- Spreads a spring's 28 N over the top of an oil bellows, and shows from outside how full the bellows is.
- Datum: the bellows' flat top, 46 mm across. A boss 12 mm across and 14 mm high rises from its centre and carries a valve with a 9 mm hexagon, which is fitted first.
- The spring above is 32 mm outside and 28 mm inside.
- All of it moves in a 50 mm bore with dark walls, over about 11 mm in a normal dive.
- Three 6 mm sight holes in the wall stand 12 mm apart. With the bellows full, the top one is centred 5 mm above the datum.
- Flooded with sea water, to 610 bar. Three a year.

To be seen through a 6 mm hole in a dark wall, the piece must be pale and its rim taller than the hole. White acetal with a rim 10 mm high does this: centred 5 mm above the bellows, it fills the top hole when the bellows is full, begins to show in the next one down after 4 mm of travel, and stands centred in that one after 12 mm. Acetal also slides in sea water without grease.

The rim is 49 mm across. That leaves 0.5 mm all round in the bore for water to pass, and covers the whole top of the bellows.

The bore of 12.5 mm goes over the valve's hexagon, 10.4 mm across its corners, and then fits round the 12 mm boss. On top a 27 mm shoulder, 4 mm high, enters the spring and keeps it central. All of it is round, so it is turned from a sawn blank.

The part in CadQuery (millimetres):

```python
"""Compensator piston."""

import cadquery as cq

BLADDER_ROOM_D = 50
BLADDER_BOSS_D = 12
PISTON_D = BLADDER_ROOM_D - 1
PISTON_T = 10
PISTON_BOSS_D = 27
PISTON_BOSS_H = 4
PISTON_BORE = BLADDER_BOSS_D + 0.5

piece = (
    cq.Workplane("XY")
    .circle(PISTON_D / 2)
    .extrude(PISTON_T)
    .faces("<Z").edges().chamfer(1)
    .faces(">Z").edges().chamfer(0.5)
    .faces(">Z").workplane()
    .circle(PISTON_BOSS_D / 2)
    .extrude(PISTON_BOSS_H)
    .faces(">Z").edges().chamfer(1)
    .faces(">Z").workplane()
    .hole(PISTON_BORE)
)

result = piece
```
